A stack of these sheets, 21 mm long, is the iron of a small servo motor's stator. All sizes are from the shaft axis, angles from +x.

- Rotor: 26 mm diameter, eight poles, up to 4,000 rpm; air gap 0.5 mm.
- Housing: the stack is shrunk into a 49.92 mm bore and needs 0.04 to 0.14 mm of interference.
- A 2 mm pin in the housing at radius 25.3 mm, 150°, keeps the stack from turning.
- Two insulator pegs, 1.4 mm, enter at radius 23.3 mm, ±60°.
- Twelve coils, 30° apart from 0°, each around its own tooth and 4.3 mm wide inside, with 0.25 mm paper on both flanks. They lie between radii 15.2 and 21.5 mm.
- The winding needle needs a way 1.1 mm wide.
- Quantity: 20,000 stacks a year.

Eight poles at 4,000 rpm turn the field over at 4 × 4,000 / 60 = 267 Hz. Thick iron would heat up in eddy currents, so I take 0.35 mm silicon steel, M270-35A, bought with its insulating coat; 60 sheets make 21 mm. At this number only a progressive die makes sense.

The outside is 50 ±0.04 mm and the bore 27 mm. Teeth are 3.6 mm wide, which leaves 0.1 mm a side inside the paper and coil. Their tips widen to hold the winding in and spread the flux. The mouths between them stay about 2 mm open, enough for the needle. Behind the slots the ring is still 2.5 mm thick at its thinnest.

The 2.3 mm notch for the pin and the two 1.5 mm peg holes lie behind teeth, where the ring is widest, so they disturb the flux least.

The part in FreeCAD (millimetres):

```python
"""Lamination."""

import math
import FreeCAD as App
import Part
from FreeCAD import Vector

SLOTS = 12
STATOR_D = 50
STATOR_BORE = 27
SHEET_T = 0.35
TOOTH_W, SHOE_R, YOKE_R = 3.6, 14.7, 21.8
CLOCK_R = 25.3
CLOCK_ANGLE = 150
CLOCK_NOTCH_D = 2.3
PEG_R = 23.3
PEG_ANGLES = (-60, 60)
PEG_HOLE = 1.5

Z = Vector(0, 0, 1)


def turned(corners, angle):
    c, s = math.cos(math.radians(angle)), math.sin(math.radians(angle))
    return [(x * c - y * s, x * s + y * c, r) for x, y, r in corners]


def polar(radius, angle):
    return Vector(radius * math.cos(math.radians(angle)), radius * math.sin(math.radians(angle)), 0)


def profile(corners):
    """A polygon with rounded corners (x, y, radius), listed anticlockwise."""
    points, bends = [Vector(x, y, 0) for x, y, _ in corners], []
    for k, (_, _, r) in enumerate(corners):
        corner = points[k]
        if not r:
            bends.append((corner, None, corner))
            continue
        before = (corner - points[k - 1]).normalize()
        after = (points[(k + 1) % len(points)] - corner).normalize()
        half_turn = before.getAngle(after) / 2
        reach = r * math.tan(half_turn)
        middle = corner + (after - before).normalize() * (r / math.cos(half_turn) - r)
        bends.append((corner - before * reach, middle, corner + after * reach))
    edges = []
    for (start, middle, end), (following, _, _) in zip(bends, bends[1:] + bends[:1]):
        if middle is not None:
            edges.append(Part.Arc(start, middle, end).toShape())
        edges.append(Part.LineSegment(end, following).toShape())
    return Part.Face(Part.Wire(edges))


def slot(side, floor, floor_r):
    """The corners of one slot, from those on the flank of the tooth that lies along x."""
    half = 180 / SLOTS
    flank = turned(side, -half)
    return turned([*flank, (floor / math.cos(math.radians(half)), 0, floor_r), *((x, -y, r) for x, y, r in reversed(flank))], half)


STATOR_SLOT = slot([(12.5, 2.3, 0), (14.4, 2.8, 0.2), (SHOE_R, TOOTH_W / 2, 0.3), (YOKE_R, TOOTH_W / 2, 0.5)], YOKE_R, 2)

# The seams of the rim and the bore lie in the notch and in a slot, where they are cut away
disc = Part.makeCylinder(STATOR_D / 2, SHEET_T)
disc.rotate(Vector(0, 0, 0), Z, CLOCK_ANGLE)
bore = Part.makeCylinder(STATOR_BORE / 2, SHEET_T)
bore.rotate(Vector(0, 0, 0), Z, 180 / SLOTS)

stator_slot = profile(STATOR_SLOT).extrude(Vector(0, 0, SHEET_T))
cutters = [stator_slot.rotated(Vector(0, 0, 0), Z, k * 360 / SLOTS) for k in range(SLOTS)]
cutters.append(Part.makeCylinder(CLOCK_NOTCH_D / 2, SHEET_T, polar(CLOCK_R, CLOCK_ANGLE)))
cutters += [Part.makeCylinder(PEG_HOLE / 2, SHEET_T, polar(PEG_R, angle)) for angle in PEG_ANGLES]

sheet = disc.cut(bore).cut(cutters)

result = sheet
Part.show(result)
```
